This hood closes the top of a robot's outer arm, over motors up to 100 mm high, and keeps fingers from the belts; 1,000 a year, indoors. From the arm's rim and the elbow axis, x toward the tool: M4 threads are at x 46 mm (58 mm to each side), 202 mm (55.5 mm to each side) and −105.5 mm. A socket panel lies inside at height 132.5 mm, with M3 threads at x 49 mm (±30) and 114 mm (±28); its fittings stand between x 62 and 108 mm. A 71 mm cable swivel leaves upward at x 0, a 27 mm lamp at x 131 mm. At x 235 mm a tool shaft with a 38 mm collar moves up and down, the collar sinking to 52 mm.

A large light shell with many openings, needed in this number, earns a mould. It is ABS with 2.5 mm walls that lean inward as they rise, so it draws straight off its core.

The deck is 135 mm high and lies directly on the socket panel. One window, 52 × 65 mm, lets all the fittings through, so the hood lifts clear of them and no line ends on it. The swivel's hole is 73 mm, 1 mm clear all round.

Round the tool shaft a tube opens at 160 mm and runs down inside to 54 mm, which keeps fingers from the belts. It narrows from 43.5 to about 41 mm, so the 38 mm collar can sink into it.

Five lugs outside the wall take the M4 screws, sunk to a 3 mm seat. Windows and holes taper for the mould. The sprue stands where the lamp's hole comes, and is drilled away with it.

CAD program (build123d, mm):

```python
"""Hood."""

import functools
import math
from build123d import *

LINK_2 = 235
DRAFT = 1.5
CLEAR = {3: 3.4, 4: 4.5, 5: 5.5, 6: 6.6, 8: 9}
SINK = {3: 6.2, 4: 7.5, 8: 14}


def both_sides(*points):
    return [(x, side * y) for x, y in points for side in (1, -1)]


REAR_R, NOSE_R, TAIL_R, TAIL_X = 52, 50, 45, -55
LUGS = [(46, 58, 90), (46, -58, -90), (202, 55.5, 90), (202, -55.5, -90), (-105.5, 0, 180)]  # x, y, way out
LUG_SCREWS = [lug[:2] for lug in LUGS]
LUG_W = 11.5
LUG_H = 9
LUG_SEAT = 3
LUG_CORNER = 4
HOOD_WALL, DECK, HOOD_EDGE = 2.5, 135, 4
HOOD_COVE, BROW_COVE = HOOD_WALL / 2, 1  # radii where walls meet; the smaller one lies inside the brow
HOOD_ROWS = [(0, REAR_R, NOSE_R, LINK_2), (40, 51, 49, 233.5), (75, 49.3, 47.5, 230), (105, 47, 45.5, 225), (135, 43.8, 42.5, 216), (165, 39.5, 38.5, 203)]  # z, rear R, nose R, nose x
TAIL_ROWS = [(0, TAIL_R, TAIL_X), (37, 43, -55), (69, 38.7, -55.5), (99, 32.5, -57), (118, 27, -58)]  # z, R, x
TAIL_TOP = ((-35, 106), (-90, 86))  # x, z
CROWN_ROWS = [(145, 137, 158), (185, 134, 151), (215, 129, 142), (245, 120, 129), (295, 95, 101)]  # x, z at the sides, z in the middle
BROW_X, BROW_LEAN, CROWN_HALF = 154, 8, 44
TOWER_D = 48
TOWER_TOP = 160
LAMP_X = 131
LAMP_HOLE = 28.5
COLLAR_HOLE = 73
GUARD_LOW, TOWER_DRAFT = 54, 0.6  # the tower runs on down round the shaft, and keeps fingers from the belts
PANEL_WINDOW = (58, 110, 65)
PANEL_SCREWS = both_sides((114, 28), (49, 30))
ON_Z = (Align.CENTER, Align.CENTER, Align.MIN)
AXIS = [(0, 0)]
SHAFT_AXIS = [(LINK_2, 0)]


def post(d, z0, z1, at=AXIS, mode=Mode.ADD, plane=Plane.XY):
    with Locations(*[plane.location * Pos(x, y, min(z0, z1)) for x, y in at]):
        Cylinder(d / 2, abs(z1 - z0), align=ON_Z, mode=mode)


def hole(d, z0, z1, at=AXIS, plane=Plane.XY):
    post(d, z0, z1, at, Mode.SUBTRACT, plane)


def boss(d, z0, z1, at=AXIS, mode=Mode.ADD, draft=DRAFT):
    """A drafted boss or cored hole, d across at z0 and narrower toward z1."""
    ends = (d / 2, d / 2 - abs(z1 - z0) * math.tan(math.radians(draft)))[:: 1 if z1 > z0 else -1]
    with Locations(*[(x, y, min(z0, z1)) for x, y in at]):
        Cone(*ends, abs(z1 - z0), align=ON_Z, mode=mode)


def block(x, y, z, mode=Mode.ADD):
    with Locations((sum(x) / 2, sum(y) / 2, sum(z) / 2)):
        Box(abs(x[1] - x[0]), abs(y[1] - y[0]), abs(z[1] - z[0]), mode=mode)


def outline(points, plane=Plane.XZ, radius=0):
    with BuildSketch(plane) as sketch:
        with BuildLine():
            Polyline(*points, close=True)
        make_face()
        if radius:
            fillet(sketch.vertices(), radius)
    return sketch.sketch


def oval(*circles, z=0):
    """The outline round circles (x, radius) that lie along x."""
    flanks = []
    for (x0, r0), (x1, r1) in zip(circles, circles[1:]):
        s = (r0 - r1) / (x1 - x0)
        c = math.sqrt(1 - s * s)
        flanks.append(((x0 + r0 * s, r0 * c), (x1 + r1 * s, r1 * c)))
    (first, last), flip = (flanks[0][0], flanks[-1][1]), lambda p, side=-1: (p[0], side * p[1])
    with BuildSketch(Plane.XY.offset(z)) as sketch:
        with BuildLine():
            ThreePointArc(flip(first), (circles[0][0] - circles[0][1], 0), first)
            ThreePointArc(last, (sum(circles[-1]), 0), flip(last))
            for side in (1, -1):
                for a, b in flanks:
                    Line(flip(a, side), flip(b, side))
                for (_, a), (b, _), (_, r) in zip(flanks, flanks[1:], circles[1:]):
                    RadiusArc(flip(a, side), flip(b, side), side * r)
        make_face()
    return sketch.sketch


def drafted(sketch, height, mode=Mode.ADD, draft=DRAFT, blend=0):
    """Extrudes a level sketch up or down, narrowing as it goes; blend rounds the far edge."""
    for face in sketch.faces():
        solid = Solid.extrude_taper(face if face.normal_at().Z > 0 else -face, (0, 0, abs(height)), draft)
        level = face.center().Z
        if blend:
            solid = solid.fillet(blend, max(solid.faces(), key=lambda f: abs(f.center().Z - level)).edges())
        add(solid if (solid.center().Z - level) * height > 0 else solid.mirror(Plane.XY.offset(level)), mode=mode)


def above(a, b, lift=0, mode=Mode.SUBTRACT, side=1):
    """Cuts away all on one side of the slope through a and b (x, z), shifted up by lift."""
    (x0, z0), (x1, z1) = a, b
    rise = (z1 - z0) / (x1 - x0)
    extrude(outline([(x, z0 + lift + rise * (x - x0) + up) for x, up in ((-150, 0), (60, 0), (60, side * 200), (-150, side * 200))]), 80, both=True, mode=mode)


def lug_plan(x, y, way, z):
    with BuildSketch(Plane.XY.offset(z)) as plan:
        with Locations(Pos(x, y) * Rot(0, 0, way) * Pos(LUG_W / 2, 0)):
            RectangleRounded(20, LUG_W, LUG_CORNER, align=(Align.MAX, Align.CENTER))
    return plan.sketch


def crown(inset):
    """All above the hood's arched front."""
    with BuildPart() as sky:
        for x, side, middle in CROWN_ROWS:
            with BuildSketch(Plane.YZ.offset(x)):
                with BuildLine():
                    drop = (middle - side) * (60 / CROWN_HALF) ** 2
                    top = middle - inset * 1.08
                    Bezier((-60, top - drop - inset * 0.5), (0, top + drop + inset * 0.5), (60, top - drop - inset * 0.5))
                    Polyline((60, top - drop - inset * 0.5), (60, 200), (-60, 200), (-60, top - drop - inset * 0.5))
                make_face()
        loft()
    return sky.part


@functools.cache
def hood_body(inset=0):
    """The hood's outside, or with an inset the room in it."""
    brow = BROW_X + inset
    with BuildPart() as tail:
        loft([oval((x, r - inset), (-5, r - inset), z=z) for z, r, x in TAIL_ROWS])
        above(*TAIL_TOP, lift=-inset * 1.06)
        block((-18, 60), (-60, 60), (-1, DECK), Mode.SUBTRACT)
        fillet(tail.faces().sort_by(Axis.Z)[-1].edges().sort_by(Axis.X)[:-1], HOOD_EDGE - inset)
    with BuildPart() as body:
        loft([oval((0, rear - inset), (x, nose - inset), z=z) for z, rear, nose, x in HOOD_ROWS])
        extrude(outline([(-70, DECK - inset), (brow, DECK - inset), (brow + 50 * math.tan(math.radians(BROW_LEAN)), DECK + 50), (-70, DECK + 50)]), 70, both=True, mode=Mode.SUBTRACT)
        add(crown(inset), mode=Mode.SUBTRACT)
        deck = body.faces().filter_by(Plane.XY).sort_by(Axis.Z)[-1]
        arch = body.faces().filter_by(GeomType.BSPLINE).sort_by(Axis.Z)[-1]
        for face, radius in ((deck, HOOD_EDGE), (arch, HOOD_EDGE + 2)):
            fillet([e for e in body.edges() if any(e.is_same(k) for k in face.edges()) and abs(e.center().X - brow) > 6], radius - inset)
        add(tail.part)
        step = min(body.faces().filter_by(GeomType.PLANE), key=lambda face: abs(face.center().X - brow))
        if inset:
            fillet(step.edges(), BROW_COVE)
            boss(TOWER_D, TOWER_TOP, GUARD_LOW, SHAFT_AXIS, Mode.SUBTRACT, TOWER_DRAFT)
        else:
            shelf = min(body.faces().filter_by(GeomType.PLANE), key=lambda face: face.center().X)
            fillet([step.edges().filter_by(Axis.Y)[0], shelf.edges().filter_by(lambda e: abs(e.center().Y) < 1).sort_by(Axis.X)[-1]], HOOD_COVE)
            boss(TOWER_D + 1, DECK - 25, TOWER_TOP, SHAFT_AXIS, draft=TOWER_DRAFT)
        fillet(body.faces().filter_by(GeomType.CONE).sort_by(Axis.X)[-1].edges().filter_by(GeomType.BSPLINE), HOOD_COVE)
    return body.part


def hood_outside():
    with BuildPart() as hood:
        add(hood_body())
        for lug in LUGS:
            drafted(lug_plan(*lug, 0), LUG_H, draft=2)
    return hood.part


def hood_openings():
    """Windows and holes, narrowing downward for the mould's draft."""
    top, through = DECK + 1, -HOOD_WALL - 2
    with BuildPart() as openings:
        x0, x1, w = PANEL_WINDOW
        drafted(outline([(x0, -w / 2), (x1, -w / 2), (x1, w / 2), (x0, w / 2)], Plane.XY.offset(top), 2), through, draft=2)
        for d, at in ((COLLAR_HOLE, AXIS), (CLEAR[3] + 0.2, PANEL_SCREWS)):
            boss(d, top, top + through, at, draft=1)
        boss(TOWER_D - 2 * HOOD_WALL + 0.5, TOWER_TOP, GUARD_LOW, SHAFT_AXIS, draft=TOWER_DRAFT)
        boss(SINK[4] + 0.2, LUG_H + 0.5, LUG_SEAT, LUG_SCREWS, draft=1)
        boss(CLEAR[4] + 0.1, LUG_SEAT, 0, LUG_SCREWS, draft=1)
    return openings.part


with BuildPart() as hood:
    add(hood_outside())
    add(hood_body(HOOD_WALL), mode=Mode.SUBTRACT)
    add(hood_openings(), mode=Mode.SUBTRACT)
    hole(LAMP_HOLE, DECK - HOOD_WALL, DECK, [(LAMP_X, 0)])

result = hood.part
```
